- The idle bending roll of a hand sheet roller: it is raised against the sheet leaving the nip, and the sheet turns it.
- Datum: the roll's middle, along its axis.
- Bearing blocks: bored 12, with inner faces at ±158.375 and outer ends at ±174.875. They move up and down in the frame, each held up at ±168.25, and may be set unequally, tilting the roll up to 2.5°.
- Neighbouring rolls: both 30 diameter. The axes come as near as 31 to the lower and 30.7 to the top one.
- Sheet 300 wide presses on it with 2,000 N.
- It must not mark soft copper, and gets only an oily wipe against rust.
- Yearly need: 2,000.

Sheet has to lie on this roll without marks, so it is plain from end to end, turned from C45 and ground between centres.

The neighbours allow a radius of just under 15.7. I take 15, which leaves 1 mm to the lower roll and 0.7 to the top one. At 30 diameter the load gives 1,000 × (168.25 − 75) = 93 N m, or 35 MPa, and a bow of about 0.1 mm. A thinner roll would also be strong enough, but would bow more.

The body is 316 long, with 0.375 of play to each block. The journals are 0.05 under 12, for easy running, and end just inside the blocks. At the grinding relief beside the shoulder they see about 68 MPa. Both ends are alike, so the roll goes in either way round.

CAD program (CadQuery, mm):

```python
"""Rear roll. The plain, idle bending roll"""

from math import radians, tan
import cadquery as cq

EDGE = 0.5  # chamfer on turned ends
ROLL_D = 30
ROLL_L = 320
RUNNING_PLAY = 0.05  # off the journals, which tilt in their blocks as the roll bows
CENTRE_HOLE_D, CENTRE_ANGLE = 4, 60  # for turning and grinding between centres
RELIEF_W, RELIEF_DEPTH = 1.3, 0.2  # grinding relief at each shoulder
PLATE_T = 15
REAR_JOURNAL_D = 12
BLOCK_FLANGE_T = 2
BLOCK_L = PLATE_T - 0.5
REAR_ROLL_L = ROLL_L - 2 * BLOCK_FLANGE_T
REAR_END = [(REAR_JOURNAL_D - RUNNING_PLAY, ROLL_L / 2 + BLOCK_L)]


def end_profile(shoulder, steps):
    """From the roll's body outward: each shoulder with its chamfer and relief, then the tip with its centre hole."""
    points, r = [], ROLL_D / 2
    for d, end in steps:
        points += [(r, shoulder - EDGE), (r - EDGE, shoulder), (d / 2 - RELIEF_DEPTH, shoulder),
                   (d / 2 - RELIEF_DEPTH, shoulder + RELIEF_W), (d / 2, shoulder + RELIEF_W)]
        r, shoulder = d / 2, end
    return [*points, (r, shoulder - EDGE), (r - EDGE, shoulder), (CENTRE_HOLE_D / 2, shoulder),
            (0, shoulder - CENTRE_HOLE_D / 2 / tan(radians(CENTRE_ANGLE / 2)))]


right_end = end_profile(REAR_ROLL_L / 2, REAR_END)
left_end = [(r, -z) for r, z in reversed(right_end)]

result = (
    cq.Workplane("XZ")
    .polyline(left_end + right_end)
    .close()
    .revolve(360, (0, 0, 0), (0, 1, 0))
)
```
